Each pumping element of our ion pump is a live anode between two earthed titanium plates. A bracket at either end joins the plates and holds the anode's ceramic posts; 2,000 a year.

Take the plates' ends as zero and measure inward. The plates are 84 mm wide and 1.9 mm thick, with inner faces 46 mm apart. Each has two M3 countersunk screws per end, 64 mm apart and 10 mm in. Two posts stand midway between the plates, 31.2 mm apart. They or their springs bear on the bracket at 3.7 mm, and their 6.7 mm spigots run on to 0.7 mm. At one end the spigots must slide by 0.8 mm as the anode grows.

Each post pushes outward with up to 19 N in a 450 °C bake: 14 N of spring, 3 N from growth and 2 N of weight. Live shields, 26 mm across, surround the posts and need 3 mm to earthed metal. The element stands on end in ultra-high vacuum and must pass a 100 mm bore.

One part has to space the plates and take the posts' push, so the bracket is a channel, laser cut and bent from 1.21 mm 304L.

It is 46 mm wide outside, which sets the gap between the plates directly. Its 78 mm length stays inside the plates' 84 mm, so it adds nothing to the element's diagonal when that passes the bore.

The base lies 2.5 mm inside the plates' ends. The spigots can then stick out 1.8 mm, and the element still stands on its plates. The 7 mm holes leave the spigots 0.3 mm of play to slide.

Each post loads a strip of base about 31 mm wide, less its hole: (19 x 44.8 / 4) / (24 x 1.21²/6) = 36 MPa.

The side walls are 11.5 mm high, with 3.4 mm screw holes 7.5 mm from the base's outer face. There the M3 nuts sit flat, clear of the bend. The walls pass the live shields at 8.8 mm.

The part in CadQuery (millimetres):

```python
"""Bracket. z = 0 is the base's outer face, 2.5 mm in from the plates' ends; z runs inward."""

from math import radians, sin
import cadquery as cq

STRIP_T, STRIP_R = 1.21, 1.3  # sheet thickness and inside bend radius
M3_CLEAR = 3.4
CELL_D = 18
CELL_L = 28
CELL_GAP = 9
COLUMN_PITCH = CELL_D * sin(radians(60))
SPIGOT_HOLE = 7
BRACKET_L, BRACKET_W, BRACKET_H, BRACKET_HOLE = 78, CELL_L + 2 * CELL_GAP, 11.5, 7.5
CATHODE_PITCH = 64

channel = (
    cq.Workplane("XY", origin=(0, 0, STRIP_T))
    .box(BRACKET_L, BRACKET_W - 2 * STRIP_T, BRACKET_H, centered=(True, True, False))
    .edges("|X and <Z")
    .fillet(STRIP_R)
)

bracket = (
    cq.Workplane("XY")
    .box(BRACKET_L, BRACKET_W, BRACKET_H, centered=(True, True, False))
    .edges("|X and <Z")
    .fillet(STRIP_R + STRIP_T)
    .cut(channel)
    .copyWorkplane(cq.Workplane("XY", origin=(0, 0, BRACKET_H)))
    .rarray(2 * COLUMN_PITCH, 1, 2, 1)
    .hole(SPIGOT_HOLE)
    .copyWorkplane(cq.Workplane("XZ", origin=(0, -BRACKET_W / 2, BRACKET_HOLE)))
    .rarray(CATHODE_PITCH, 1, 2, 1)
    .hole(M3_CLEAR)
)

result = bracket
```
